6,000 a year of a small cover for the ends of a gripper finger. The finger has a V-groove along each side in which a roller cage runs. The cage comes within 0.6 mm of the finger's end and can creep; the cover has to keep it in.

Measure from the bottom edge of the finger's end face, on its centreline. The face is 18 mm wide and 11.8 mm high. This leaves out the pad for the jaw, 12 mm wide and 2 mm high, which stands below that edge and ends flush with the face. The grooves are centred 7.5 mm up and cut 1.8 mm into each side. Two reamed holes, 3.0 mm in diameter and 3.5 mm deep, lie 5 mm either side of centre and 3.2 mm up. A fixed plate passes 0.2 mm above the finger, and a customer's jaw lies below it.

No grip force reaches the cover. It sees condensate, and no screw heads should show.

At 6,000 a year a flat plate with two pegs is a natural pressed part, so it is sintered stainless steel in one piece, with no separate fasteners.

The plate is 18 mm wide, to cover both grooves, and 1.5 mm thick. Its height is 11.1 mm: it starts 0.5 mm above the finger's lower edge and ends 0.2 mm below the upper one. It therefore cannot touch the jaw or the fixed plate, even if it sits slightly off.

The pegs are 3 mm long, so they end before the floor of the 3.5 mm holes and the plate can seat. A plain peg would need a close tolerance for a press fit. These have six flutes round a 2.5 mm core, and the ribs between them measure 3.09 mm across. The ribs crush by 0.09 mm in the reamed hole and take up the spread of the sintered size.

The part in build123d (millimetres):

```python
"""End stop. Closes the finger's grooves to the cages. It lies with its pegs up; z = 0 bears on the finger, and y is the finger's height."""

from build123d import *

FINGER_W = 18
FINGER_H = 11.8
STOP_T, STOP_SETBACK, STOP_INSET = 1.5, 0.5, 0.2  # thickness, then how far it is set in from the finger's lower and upper edges
STOP_H = FINGER_H - STOP_SETBACK - STOP_INSET
PEG_D, PEG_L, PEG_Y, PEG_Z = 3, 3, 5, 3.2  # the end stops' pegs
PEG_CORE_D, PEG_FLUTES, PEG_FLUTE_R, PEG_PRESS = 2.5, 6, 1, 0.09  # the ribs between their flutes crush in the holes


def peg_sections():
    with BuildSketch() as pegs:
        with Locations((PEG_Y, PEG_Z), (-PEG_Y, PEG_Z)):
            Circle((PEG_D + PEG_PRESS) / 2)
            with PolarLocations(PEG_CORE_D / 2 + PEG_FLUTE_R, PEG_FLUTES):
                Circle(PEG_FLUTE_R, mode=Mode.SUBTRACT)
    return pegs.sketch


with BuildPart() as stop:
    with Locations((0, STOP_SETBACK)):
        Box(FINGER_W, STOP_H, STOP_T, align=(Align.CENTER, Align.MIN, Align.MAX))
    extrude(peg_sections(), amount=PEG_L)

result = stop.part
```
